Two beams run the length of the sack gripper on a palletizing robot, and everything else hangs on them. Design one that serves on either side; we need 300 a year.

Datum: the beam's middle, x along it. Two M10 screws at x = ±55 mm pass down through it and hold it to the robot's side. Plates close the frame at both ends, 726 mm apart inside, each with two M8 screws into the beam, one 13 mm above and one 13 mm below its middle. A rail lies beneath, held by M8 screws at ±250. Cross plates lie on top near ±228, and a hose bracket is fixed to the outer side. Fitters want to shift these along the beam when they set up the gripper.

The jaws' bearings are centred at x = ±128. One beam carries up to 885 N. Keep it light; the hall is dusty.

Fixings on three sides that must slide lengthwise call for a slotted profile. A standard extrusion of 40 x 60 in 6063-T6 has six slots of size 8: one each above and below, and two on either side. Slot nuts then take every M8 screw along the beam, and nothing has to be drilled for them. A solid bar would weigh more and need a row of threads.

The bare profile has no guard against the hall's dust. It would settle in open slots, the upper one above all, where the end plates keep it in and it can jam the nuts that fitters want to shift. So plastic cover strips for slot 8 are pressed into the free lengths of the upper slot and the four side slots once the fittings are set; the rail covers the lower slot. That takes at most 5 x 0.726 = 3.6 m of strip a beam, about 0.1 kg. To shift a fitting, fitters pull out the strips beside it and then press in new lengths.

Strength is no issue. Half the load at a jaw's bearings, 73 beyond the fixing screws, makes 440 x 0.073 = 32 N m.

The work left is short. The profile is sawn to 726. Two 11 mm holes at ±55 go down through the full 60. At either end the profile's two core holes, 26 apart, are tapped M8 to a depth of 22 for the end plates. Everything is symmetrical, so one part fits both sides.

The model, in build123d:

```python
"""Gripper beam."""

from collections import namedtuple
from math import cos, radians, sin
from build123d import *

FRAME_BOLT = 55
BEAM_LONG = 726
BEAM_WIDE = 40
BEAM_HIGH = 60
SLOT_MOUTH, SLOT_LIP, SLOT_WIDE, SLOT_DEEP, SLOT_PITCH, CORE_PITCH = 8.2, 3, 16.5, 9, 30, 26  # slot 8 profile
PITCH = {3: 0.5, 4: 0.7, 5: 0.8, 6: 1, 8: 1.25, 10: 1.5, 12: 1.75, 16: 2, 20: 2.5}
TAP_DRILL = {3: 2.5, 4: 3.3, 5: 4.2, 6: 5, 8: 6.8, 10: 8.5, 12: 10.2, 16: 14, 20: 17.5}
POINT = 0.3  # length of a twist drill's point, in diameters
CLEAR = {3: 3.4, 4: 4.5, 5: 5.5, 6: 6.6, 8: 9, 10: 11, 12: 13.5, 16: 17.5, 20: 22}
COUNTERBORE = {5: 10, 6: 11, 8: 15, 10: 18, 12: 20}


def turned(point, angle):
    c, s = cos(radians(angle)), sin(radians(angle))
    return point[0] * c - point[1] * s, point[0] * s + point[1] * c


def grid(us, vs):
    return [(u, v) for u in us for v in vs]


def both(size):
    return -size, size


HANGING = (Align.CENTER, Align.CENTER, Align.MAX)
NORMALS = {"+X": (1, 0, 0), "-X": (-1, 0, 0), "+Y": (0, 1, 0), "-Y": (0, -1, 0), "+Z": (0, 0, 1), "-Z": (0, 0, -1)}


class Holes(namedtuple("Holes", "kind size face level at depth through sink turn", defaults=(True, 0, 0))):
    """Like holes in one face. kind: drilled, reamed, bored or spotfaced (size: diameter); clear, tapped, counterbored or countersunk (size: thread).
    face: the way that face looks; level: its coordinate; at: the other two coordinates of each hole; turn: how far face and holes are then turned about z."""

    def points(self):
        k = "XYZ".index(self.face[1])
        return [(*turned((x, y), self.turn), z) for x, y, z in ((*p[:k], self.level, *p[k:]) for p in self.at)]

    def normal(self):
        return (*turned(NORMALS[self.face], self.turn), NORMALS[self.face][2])

    def mouths(self):
        return [Plane(p, z_dir=self.normal()).location for p in self.points()]

    def seats(self, piece=Location(), lift=0):
        """Where the screws of these holes sit, on a piece that is placed so."""
        return [piece * mouth * Pos(0, 0, lift - self.sink) for mouth in self.mouths()]

    def threads(self):
        ends = [(p, tuple(Vector(p) - Vector(self.normal()) * self.depth)) for p in self.points()]
        return [{"male": False, "d": self.size, "pitch": PITCH[self.size], "from": a, "to": b} for a, b in ends]


def cut_holes(*patterns):
    for holes in patterns:
        size, depth = holes.size, holes.depth
        d = CLEAR[size] if holes.kind in ("clear", "counterbored", "countersunk") else size
        with Locations(*holes.mouths()):
            Cylinder(d / 2, depth, align=HANGING, mode=Mode.SUBTRACT)
            if holes.kind == "tapped" and not holes.through:
                Cylinder(TAP_DRILL[size] / 2, depth + 3 * PITCH[size], align=HANGING, mode=Mode.SUBTRACT)
            if holes.kind == "drilled" and not holes.through:
                with Locations((0, 0, -depth)):
                    Cone(0, d / 2, POINT * d, align=HANGING, mode=Mode.SUBTRACT)
            if holes.kind == "counterbored":
                Cylinder(COUNTERBORE[size] / 2, holes.sink, align=HANGING, mode=Mode.SUBTRACT)
            if holes.kind == "countersunk":  # ISO 10642 head
                Cone(d / 2, 1.12 * size, 1.12 * size - d / 2, align=HANGING, mode=Mode.SUBTRACT)
            if holes.kind == "bored":
                Cone(d / 2, d / 2 + 0.5, 0.5, align=HANGING, mode=Mode.SUBTRACT)


BEAM_BOLTS = Holes("clear", 10, "+Z", BEAM_HIGH / 2, grid(both(FRAME_BOLT), [0]), BEAM_HIGH)
BEAM_ENDS = [Holes("tapped", 8, face, way * BEAM_LONG / 2, grid([0], both(CORE_PITCH / 2)), 22) for face, way in (("+X", 1), ("-X", -1))]


def beam_section():
    """Aluminium profile 40 x 60 with six slots of size 8. Bought strips, not drawn, cover their free lengths."""
    mouths = [Location((0, way * BEAM_HIGH / 2), 90 - 90 * way) for way in (1, -1)]
    mouths += [Location((way * BEAM_WIDE / 2, z), -90 * way) for way in (1, -1) for z in both(SLOT_PITCH / 2)]
    half = [(SLOT_MOUTH / 2, 1), (SLOT_MOUTH / 2, -SLOT_LIP), (SLOT_WIDE / 2, -SLOT_LIP), (SLOT_WIDE / 2, 3 - SLOT_DEEP), (SLOT_WIDE / 2 - 3, -SLOT_DEEP)]
    with BuildSketch() as section:
        RectangleRounded(BEAM_WIDE, BEAM_HIGH, 2)
        with Locations(*mouths):
            Polygon(*[(-x, y) for x, y in half], *half[::-1], align=None, mode=Mode.SUBTRACT)
        with Locations(*grid([0], both(CORE_PITCH / 2))):
            Circle(TAP_DRILL[8] / 2, mode=Mode.SUBTRACT)
        RectangleRounded(26, 9, 2, mode=Mode.SUBTRACT)
    return section.sketch


with BuildPart() as beam:
    extrude(Plane.YZ * beam_section(), BEAM_LONG / 2, both=True)
    cut_holes(BEAM_BOLTS, *BEAM_ENDS)

result = beam.part
```
